A servo turns a robot's elbow, and the same joint tilts its head. Your part links the servo's horn to the neighbouring limb, and carries the bearing so that the horn feels no bending.

Datum is the horn's face. The horn is 23 mm across, with a central boss of 6 mm that stands 2 proud and four M3 threads on a 14 mm circle. A crossed roller bearing, 20 x 36 x 8, begins at that face. Its inner ring measures 27 mm outside and must be held at both ends. The limb's flat face lies 10 mm from the horn, with screw holes on the same circle.

The servo gives 4 N m at most. A hand may also pull sideways with 25 N, 310 mm away. Indoors, greased bearing. Three joints per robot, 180 a year.

The axle has to run true in a bearing and fit between two faces 10 mm apart. That makes it a lathe part, in 7075 aluminium, parted off bar.

The journal is 20.01 mm, a light press in the inner ring. A shoulder of 23.5 mm bears on that ring and stays clear of the outer one. At the horn's end the axle stops 0.1 mm short of the ring. When the screws are pulled tight, the horn therefore presses on the ring and clamps it against the shoulder.

Four 3.2 mm holes on the 14 mm circle let long screws run from limb to horn. At 4 N m each sees 4 / (4 x 0.007) = 143 N across it. The holes leave 1.4 mm of wall to the journal, which is why they are tighter than usual for M3. A 6 mm bore centres the axle on the horn's boss.

CAD program (FreeCAD, mm):

```python
"""Stub axle."""

import math

import FreeCAD as App
import Part
from FreeCAD import Vector

BEARING_BORE = 20
JOURNAL_D = BEARING_BORE + 0.01
INNER_LAND = 23.5
LEAD_IN = 0.5
HORN_PCD = 14
HORN_PILOT = 6
STUB_HOLE = 3.2
STUB_L = 10
ROLLER_W = 8
STUB_SHORT = 0.1


def grid(across, along, x=0, y=0):
    return [(x + s * across / 2, y + k * along / 2) for k in (1, -1) for s in (1, -1)]


def bolt_circle(pcd, x=0, y=0):
    """Four places on a circle, on its diagonals."""
    return grid(pcd / math.sqrt(2), pcd / math.sqrt(2), x, y)


def turned(*profile):
    """A round piece from its half section (diameter, z)."""
    points = [Vector(d / 2, 0, z) for d, z in profile]
    face = Part.Face(Part.makePolygon(points + points[:1]))
    return face.revolve(Vector(0, 0, 0), Vector(0, 0, 1), 360)


def hole(diameter, x=0, y=0):
    """A cutter that goes right through the stub."""
    return Part.makeCylinder(diameter / 2, STUB_L + 2, Vector(x, y, -1))


STUB = ((BEARING_BORE - 1, STUB_SHORT), (JOURNAL_D, STUB_SHORT + LEAD_IN), (JOURNAL_D, ROLLER_W), (INNER_LAND, ROLLER_W), (INNER_LAND, STUB_L))

stub = turned((0, STUB_SHORT), *STUB, (0, STUB_L))
stub = stub.cut(hole(HORN_PILOT))
for x, y in bolt_circle(HORN_PCD):
    stub = stub.cut(hole(STUB_HOLE, x, y))

result = stub
Part.show(result)
```
